Two steel levers of a hand tool cross on this bolt. One turns on it; the other is clamped to it by a nut from behind. Going from front to back:
- a disc spring, 8.2 bore, 15.8 outside, 0.25 mm thick, which must stay 0.04 mm short of flat;
- the turning lever, 2.9 mm thick, with an 8.00 mm bore;
- the clamped lever, 2.9 mm thick, with a 6.00 mm bore;
- an M6 nut, threaded from 0.5 to 5.5 mm behind that lever; the key that tightens it needs the space beyond.

The levers pull across the joint with up to 4.6 kN. The nut is tightened to 8 N·m, and the bolt must be held meanwhile. Screws pass through the levers 9 mm from the axis and beyond, so the front must stay inside that. No one adjusts the play at assembly. It is used in damp places. 100,000 a year.

The play has to come from a length, so the bolt gets a shoulder. The journal is 2.9 + 0.25 + 0.04 = 3.19 mm long and 7.96 mm across. Below it a 5.98 mm neck, 2 mm long, locates the clamped lever. In shear the neck carries 4,600 / 28 = 164 MPa, which suits hardened boron steel 23MnB4.

It is cold headed, the thread rolled, then hardened. Neck, shoulder, journal and the head's underside are ground in one plunge of an angled wheel, so they share an axis and the 3.19 mm lies between two ground faces. Nickel plating keeps off rust.

The M6 thread starts one pitch below the neck, and the shank ends 5.4 mm behind the clamped lever, just short of the key's space.

The head is 14.2 mm across, inside the 18 mm circle that the screws leave. Its rim has 44 serrations, 0.4 mm deep, so a matching nest can hold it against 8 N·m without a drive in the face.

CAD program (CadQuery, mm):

```python
"""Pivot bolt."""

import math

import cadquery as cq

STRIP = 3.0
GRIND = 0.1  # taken off the joint face
PLATE = STRIP - GRIND
BORE, BORE_PLAY, END_PLAY = 8, 0.04, 0.04
THREAD_D, PITCH, SHANK_L = 6, 1, 8.3  # ISO 261 M6, below the shoulder
NECK_L, NECK_PLAY, RUN_OUT_D = 2, 0.02, 5.35  # the neck fits the clamped lever's bore; the thread begins a pitch below it
HEAD_D, HEAD_RIM, HEAD_H, HEAD_CONE_D, HEAD_TOP_D = 14.2, 1.5, 3, 13, 10.7
KNURLS, KNURL_DEPTH = 44, 0.4
WASHER_T = 0.25
SHOULDER = PLATE + WASHER_T + END_PLAY


def polar(radius, angle):
    a = math.radians(angle)
    return radius * math.cos(a), radius * math.sin(a)


knurl = [polar(HEAD_D / 2 - KNURL_DEPTH * (k % 2), 180 * k / KNURLS) for k in range(2 * KNURLS)]
cone = cq.Solid.makeCone(HEAD_CONE_D / 2, HEAD_TOP_D / 2, HEAD_H - HEAD_RIM, pnt=cq.Vector(0, 0, HEAD_RIM))
part = cq.Workplane("XY").polyline(knurl).close().extrude(HEAD_RIM).union(cq.Workplane(obj=cone))
for d, length in (
    (BORE - BORE_PLAY, SHOULDER),
    (THREAD_D - NECK_PLAY, NECK_L),
    (RUN_OUT_D, PITCH),
    (THREAD_D, SHANK_L - NECK_L - PITCH),
):
    part = part.faces("<Z").workplane(origin=(0, 0, 0)).circle(d / 2).extrude(length)

result = part.faces("<Z").edges().chamfer(0.5)
```
